In a pair of ear tag pliers the lever pushes a sliding pin down, and must let go of it by itself near the end of the squeeze. This part makes the contact.

Datum: the lever's pivot; distances along and square to the jaw's front bed.
- Front bed: 28.55 mm above the pivot. It ends 59.85 mm out, where the rear bed drops 23° toward the pivot.
- Rear bed: M3 threads 8.65 and 21.65 mm behind that corner; 2.5 mm spring pins 8.65 mm behind it, 7 mm either side.
- Pin line: 68 mm from the pivot. With the lever open, the front bed rises 17° from square to it; the lever then swings 29.5° down.
- The pin's collar has a cross bar 13.2 mm long, lying 64 to 67 mm from the pivot, its top 44.4 mm up the pin's direction. Its body is 7.2 mm wide.
- Push 424 N; let go after 28.6 mm; pass the bar upward afterwards, and get back above it as the lever opens.
- Greased, dirty, 20,000 a year.

The lever's arc can do the releasing. A contact edge on the lever creeps outward over the bar, and drops off its front edge 67 mm out. After 28.6 mm the bar's edge is 15.8 mm above the pivot, so the contact edge needs a radius of √(67² + 15.8²) = 68.8 mm. On the sheet's underside that is 63.3 mm along the front bed.

The part is 1.5 mm 420 stainless from a progressive die, hardened to 50 HRC. A slot 15.2 mm wide passes the bar. Two teeth narrow it to 8 mm, which clears the collar's body and catches about 2.6 mm of each end of the bar. They end at 74 mm, so they slip off the bar's rear edge just before the lever is fully open.

A shift of 0.1 mm moves the release by 0.4 mm, so the edges are ground after hardening, from the pin holes. Above a 0.3 mm land they are bevelled 30°, to let the collar ride over if the pin sticks.

The model, in CadQuery:

```python
"""Drive plate. The teeth in its slot push the collar down, slip off it at full stroke, and lift past it as the handles open.

x runs along the front bed from the pivot; z = 0 is the middle of the sheet, 27.8 mm above the pivot."""

from math import cos, radians, sin
import cadquery as cq

CORNER = 1.5
PLATE_T = 1.5
PLATE_R = 3.5
PLATE_KNEE, PLATE_BEND, PLATE_ROOT, PLATE_TIP, PLATE_HALF = 60, 23, 26, 86, 11.5
WINDOW_W, WINDOW_BACK, WINDOW_R, TOOTH_GAP, TOOTH_R = 15.2, 4, 3, 8, 0.6  # slot with a tooth on each side
TRIP_AT, RESET_AT = 63.3, 74  # the teeth's ends; the first lets go after 28.6 of stroke (27.7 under full load)
BEVEL, LAND = 30, 0.3  # behind the trip edges, so that the collar rides over the teeth if the pin stays down
SCREWS = (8.5, 21.5)
SCREW_HOLE = 3.4
DOWELS = [(-SCREWS[0], y) for y in (-7, 7)]
DOWEL_D = 2.5


def polar(r, angle):
    return cq.Vector(r * cos(radians(angle)), r * sin(radians(angle)))


# the screwed end of the plate
FOOT = cq.Plane(
    origin=(PLATE_KNEE, 0, 0),
    xDir=(cos(radians(PLATE_BEND)), 0, sin(radians(PLATE_BEND))),
    normal=(-sin(radians(PLATE_BEND)), 0, cos(radians(PLATE_BEND))),
)

# Bent sheet: sharp at the knee first, then rounded inside and outside
knee = cq.Vector(PLATE_KNEE, 0)
root = knee - polar(PLATE_ROOT, PLATE_BEND)
across = polar(PLATE_T / 2, 90 + PLATE_BEND)
miter = polar(PLATE_T / 2 / cos(radians(PLATE_BEND / 2)), 90 + PLATE_BEND / 2)
part = (
    cq.Workplane("XZ")
    .polyline([
        root + across,
        knee + miter,
        cq.Vector(PLATE_TIP, PLATE_T / 2),
        cq.Vector(PLATE_TIP, -PLATE_T / 2),
        knee - miter,
        root - across,
    ])
    .close()
    .extrude(PLATE_HALF, both=True)
)
part = part.edges("|Y").edges(cq.selectors.NearestToPointSelector((PLATE_KNEE, 0, PLATE_T))).fillet(PLATE_R + PLATE_T)
part = part.edges("|Y").edges(cq.selectors.NearestToPointSelector((PLATE_KNEE, 0, -PLATE_T))).fillet(PLATE_R)

# Holes and the back of the window, square to the foot
screws = cq.Workplane(FOOT).pushPoints([(-x, 0) for x in SCREWS]).circle(SCREW_HOLE / 2).extrude(3, both=True)
dowels = cq.Workplane(FOOT).pushPoints(DOWELS).circle(DOWEL_D / 2).extrude(3, both=True)
window = (
    cq.Sketch()
    .push([((1 - WINDOW_BACK) / 2, 0)])
    .rect(1 + WINDOW_BACK, WINDOW_W)
    .reset()
    .vertices("<X")
    .fillet(WINDOW_R)
)
back = cq.Workplane(FOOT).placeSketch(window).extrude(3, both=True)
part = part.cut(screws).cut(dowels).cut(back)

# Slot, narrower between the teeth
for start, end, width, corners in (
    (PLATE_KNEE - 1, TRIP_AT, WINDOW_W, ">X"),
    (TRIP_AT, RESET_AT, TOOTH_GAP, None),
    (RESET_AT, PLATE_TIP + 1, WINDOW_W, "<X"),
):
    slot = cq.Workplane("XY").box(end - start, width, 6).translate(((start + end) / 2, 0, 0))
    if corners:
        slot = slot.edges("|Z").edges(corners).fillet(TOOTH_R)
    part = part.cut(slot)

# Bevel behind the trip edges
edge = cq.Vector(TRIP_AT, LAND - PLATE_T / 2)
bevel = (
    cq.Workplane("XZ")
    .polyline([edge, edge + polar(2, 90 - BEVEL), edge + polar(2, 120), edge + polar(1, 180)])
    .close()
    .extrude(WINDOW_W / 2 - TOOTH_R, both=True)
)
part = part.cut(bevel)

# The short edges across the sheet at both ends
part = part.edges(cq.selectors.ParallelDirSelector(FOOT.zDir)).edges("<X").fillet(CORNER)
part = part.edges("|Z").edges(">X").fillet(CORNER)

result = part
```
